- Six of these hold a drone's plastic canopy down on its deck; 1,800 are needed a year.
- Datum: the deck's top face, where the inside of the canopy's wall would meet it. The wall leans inward by 3°.
- Deck: two 3.4 mm holes for M3 screws from below, 5 mm in from the datum and 10 mm apart.
- Canopy: 1.6 mm thick, with a 4 mm hole midway between the deck's holes, 5 mm up. Its M3 screw enters square to the wall.
- A foam strip, 2 mm thick, lies on the deck under the wall and reaches 2.4 mm inward from the datum. It must run on without a break.
- Load: about 1 N from the canopy in flight. But its screw is taken out at every service.
- Damp air and traces of farm chemicals.

Strength is no issue here. The thread for the canopy's screw is, since it is used at every service. In aluminium it lasts, and I tap it M3 through nearly the full 10 mm width.

The block is 16 mm long and 10 mm high. Its outer face leans by 3° like the wall, so the thin plastic is drawn against a flat and doesn't bend. A rebate at the foot, 2.6 mm deep and 2.2 mm high, clears the foam strip by 0.2 mm both ways.

Lean and rebate run the whole length, so an extruded 6063-T6 profile gives both without milling. It is sawn, then drilled and tapped in a jig. The two threads for the deck's screws go right through at 5 mm either side of the middle, which leaves 2 mm between each and the cross thread.

The model, in CadQuery:

```python
"""Canopy block."""

import math
import cadquery as cq

SIDES = (-1, 1)
CANOPY_WALL = 1.6
CANOPY_DRAFT = 3
CANOPY_SCREW_Z = 5
BLOCK_L, BLOCK_W, BLOCK_H, BLOCK_BOLT, BLOCK_REBATE = 16, 10, 10, 5, (2.6, 2.2)
BLOCK_TAP = 3


def sin(degrees):
    return math.sin(math.radians(degrees))


def cos(degrees):
    return math.cos(math.radians(degrees))


def tan(degrees):
    return math.tan(math.radians(degrees))


wide, high = BLOCK_REBATE  # the tape runs on under it

block = (
    cq.Workplane("YZ")
    .polyline([
        (-wide, 0),
        (-wide, high),
        (-high * tan(CANOPY_DRAFT), high),
        (-BLOCK_H * tan(CANOPY_DRAFT), BLOCK_H),
        (-BLOCK_W, BLOCK_H),
        (-BLOCK_W, 0),
    ])
    .close()
    .extrude(BLOCK_L / 2, both=True)
)
# all long edges but the top ones and the rebate's sharp lower edge
block = block.edges("|X exc (>Z or (<Z exc <Y))").fillet(0.5)
block = block.edges("|X and >Z").fillet(1)

bolt_holes = (
    cq.Workplane("XY")
    .pushPoints([(s * BLOCK_BOLT, -BLOCK_W / 2) for s in SIDES])
    .circle(BLOCK_TAP / 2)
    .extrude(BLOCK_H + 1)
)

# square to the canopy's wall, from its inside
screw_plane = cq.Plane(
    origin=(
        0,
        CANOPY_WALL - CANOPY_SCREW_Z * tan(CANOPY_DRAFT) - CANOPY_WALL * cos(CANOPY_DRAFT),
        CANOPY_SCREW_Z - CANOPY_WALL * sin(CANOPY_DRAFT),
    ),
    xDir=(1, 0, 0),
    normal=(0, -cos(CANOPY_DRAFT), -sin(CANOPY_DRAFT)),
)
screw_hole = cq.Workplane(screw_plane).circle(BLOCK_TAP / 2).extrude(BLOCK_W + 1)

result = block.cut(bolt_holes).cut(screw_hole)
```
